The middle body of a 130 mm servo motor joins two end shields 75 mm apart, holds the stator and carries its heat away, with over 100 W of copper loss and 23.3 N m of peak torque. Measured from the front joint face, the steel stator (120.18 mm outside) lies from 14 to 59 mm; its keying notch, at 285° from x toward y, is 5.1 mm wide with its floor 57.7 mm from the axis. Each shield enters with a 119.96 mm spigot 5.5 mm long and a 1.5 mm O-ring, and the rear one runs on at 119.7 mm to 59.5 mm. Each has four M5 screws (x 32.5, y 58 mm and quarter turns on) and a 5 mm dowel (32.5, -58 mm). Four M8 mounting bolts with 16 mm washers must pass outside, 72.5 mm from the axis on the diagonals. IP65, 20,000 a year.

Everything outside is the same along the length, so the body is extruded in 6063-T6, sawn a little long, faced to 75 mm and bored from both ends. The tube is 128 mm across, which leaves 0.5 mm to the M8 washers.

Eight bars 12 mm wide stand beside the diagonals, clear of the bolts. Four take the tie screws at both ends and one takes the dowels. Two grooves in each bar, 2.7 mm deep, add cooling surface.

The rear bore is 120 mm and ends at a shoulder of 118 mm, 14 mm behind the front face, where the stator stops. The 0.18 mm shrink fit gives close contact for the heat. Two 5 mm radial holes take pins that enter the stator's notch and hold it if the grip fades when hot. The holes go through the wall, so the pins are set in sealant to keep IP65.

Each mouth has a rebate 2 mm wide and 1.15 mm deep for the O-ring, which leaves 2 mm of wall outside it and 2 mm to the screw threads.

The part in FreeCAD (millimetres):

```python
"""Housing. The front joint face is at z = -17 and the rear one at z = -92; x and y are measured from the axis."""

import FreeCAD as App
import Part
from FreeCAD import Vector
from math import asin, cos, degrees, hypot, radians, sin, tan

STOCK = 0.6  # on faces that are machined
PITCH = {2.5: 0.45, 3: 0.5, 4: 0.7, 5: 0.8}
HOUSING_FRONT, HOUSING_REAR, TUBE_D = -17, -92, 128
BAR_AT, BAR_W, GROOVE_W, GROOVE_DEPTH, GROOVE_PITCH = 32.5, 12, 2.2, 2.7, 4.7
TIE_AT = (BAR_AT, 58)
TIE_DEPTH = 15.5
DOWEL_AT = (BAR_AT, -58)
DOWEL_D = 5
DOWEL_DEPTH = 7
SPIGOT_D, SPIGOT_L, SHOULDER_D = 120, 5.5, 118
STATOR_PIN_D, STATOR_PIN_L, STATOR_PIN_R, STATOR_PIN_ANGLE, STATOR_PIN_Z = 5, 6, 57.9, 285, (-38, -69)  # key the yoke, from below
REBATE_W = 2
REBATE_DEPTH = 1.15
STACK_FRONT = -31
STATOR_D = SPIGOT_D
AXIS = Vector(0, 0, 1)


def polar(r, angle):
    return r * cos(radians(angle)), r * sin(radians(angle))


def turned_by(point, angle):
    x, y = point
    return x * cos(radians(angle)) - y * sin(radians(angle)), x * sin(radians(angle)) + y * cos(radians(angle))


def revolved(points):
    """A half section (r, z), revolved about z."""
    corners = [Vector(r, 0, z) for r, z in points]
    return Part.Face(Part.makePolygon(corners + corners[:1])).revolve(Vector(), AXIS, 360)


def drill_tip(d):
    return d / 2 / tan(radians(59))


def drilled_depth(m, depth):
    """Full-diameter depth of the core hole under a thread of that depth."""
    return depth + 3 * PITCH[m]


def blind_hole(d, depth, m=0):
    """A drilled hole from z = 0 down; with m, tapped to that depth."""
    bottom = drilled_depth(m, depth) if m else depth
    mouth = [(m / 2, 0), (m / 2, -depth), (d / 2, -depth)] if m else [(d / 2, 0)]
    return revolved([(0, 0), *mouth, (d / 2, -bottom), (0, -bottom - drill_tip(d))])


def tapped_hole(m, depth):
    return blind_hole(m - PITCH[m], depth, m)


def facing_front(z):
    return App.Placement(Vector(0, 0, z), App.Rotation())


def facing_rear(z):
    """Looks toward the rear; its y runs against the motor's."""
    return App.Placement(Vector(0, 0, z), App.Rotation(Vector(1, 0, 0), 180))


def from_rear(points):
    return [(x, -y) for x, y in points]


def placed(shape, face, point):
    """The shape at a point (x, y) of a joint face."""
    at = App.Placement(Vector(*point, 0), App.Rotation())
    return shape.transformed((face * at).toMatrix())


TIES = [turned_by(TIE_AT, 90 * k) for k in range(4)]
BARS = [(side * BAR_AT, 90 * k) for k in range(4) for side in (1, -1)]
STATOR_PIN_SEATS = [Vector(*polar(STATOR_PIN_R, STATOR_PIN_ANGLE), z) for z in STATOR_PIN_Z]


def body(z, length, d=TUBE_D):
    """The tube with its eight bars, which the housing and both shields share."""
    tube = Part.makeCylinder(d / 2, length, Vector(0, 0, z))
    tube = tube.rotated(Vector(), AXIS, degrees(asin(BAR_AT / (d / 2))))  # its seam lies inside a bar
    bars = []
    for at, angle in BARS:
        bar = Part.makeBox(BAR_W, 20, length, Vector(at - BAR_W / 2, TUBE_D / 2 - 20, z))
        bar = bar.makeFillet(1, [e for e in bar.Edges if e.BoundBox.ZLength > length / 2])
        bars.append(bar.rotated(Vector(), AXIS, angle))
    solid = tube.multiFuse(bars).removeSplitter()
    # the corners between the tube and the sides of the bars
    corners = [
        e for e in solid.Edges
        if e.BoundBox.ZLength > length / 2 and abs(hypot(e.CenterOfMass.x, e.CenterOfMass.y) - d / 2) < 0.01
    ]
    return solid.makeFillet(1.2, corners)


FRONT_SPIGOT_Z = HOUSING_FRONT - SPIGOT_L


def groove(length):
    """A round-bottomed groove along z, open toward +y, with the face of the bar at y = 0."""
    w = GROOVE_W / 2
    a, b = Vector(-w, GROOVE_DEPTH, 0), Vector(-w, w - GROOVE_DEPTH, 0)
    c, d = Vector(w, w - GROOVE_DEPTH, 0), Vector(w, GROOVE_DEPTH, 0)
    wire = Part.Wire([
        Part.LineSegment(a, b).toShape(),
        Part.Arc(b, Vector(0, -GROOVE_DEPTH, 0), c).toShape(),
        Part.LineSegment(c, d).toShape(),
        Part.LineSegment(d, a).toShape(),
    ])
    return Part.Face(wire).extrude(Vector(0, 0, length))


def housing_extrusion(z, length):
    """The extruded section: each bar is grooved into three ribs."""
    cutter = groove(length)
    cuts = [
        cutter.translated(Vector(at + side * GROOVE_PITCH / 2, TUBE_D / 2, z)).rotated(Vector(), AXIS, angle)
        for at, angle in BARS
        for side in (1, -1)
    ]
    cuts.append(Part.makeCylinder(SHOULDER_D / 2 - STOCK, length, Vector(0, 0, z)))
    return body(z, length).cut(cuts)


def rebate(d, z, way):
    """The mouth of a bore d at z, with room for an O-ring; way points into the bore."""
    return [(d / 2 + REBATE_W, z), (d / 2 + REBATE_W, z + way * REBATE_DEPTH), (d / 2 + 0.3, z + way * REBATE_DEPTH), (d / 2, z + way * (REBATE_DEPTH + 0.5))]


STATOR_SEAT_CONTOUR = [*rebate(SPIGOT_D, HOUSING_REAR, 1), (STATOR_D / 2, STACK_FRONT), (SHOULDER_D / 2, STACK_FRONT)]
SHIELD_SEAT_CONTOUR = [*rebate(SPIGOT_D, HOUSING_FRONT, -1), (SPIGOT_D / 2, FRONT_SPIGOT_Z - 1), (SHOULDER_D / 2, FRONT_SPIGOT_Z - 1)]

housing = housing_extrusion(HOUSING_REAR, HOUSING_FRONT - HOUSING_REAR)
housing = housing.cut(revolved([(0, HOUSING_REAR), *STATOR_SEAT_CONTOUR, *SHIELD_SEAT_CONTOUR[::-1], (0, HOUSING_FRONT)]))

holes = []
for face, seen in ((facing_front(HOUSING_FRONT), list), (facing_rear(HOUSING_REAR), from_rear)):
    for point in seen(TIES):
        holes.append(placed(tapped_hole(5, TIE_DEPTH), face, point))
    for point in seen([DOWEL_AT]):
        holes.append(placed(blind_hole(DOWEL_D, DOWEL_DEPTH + 1), face, point))
for seat in STATOR_PIN_SEATS:
    holes.append(Part.makeCylinder(STATOR_PIN_D / 2, 2 * STATOR_PIN_L, seat, Vector(*polar(1, STATOR_PIN_ANGLE), 0)))

result = housing.cut(holes)
Part.show(result)
```
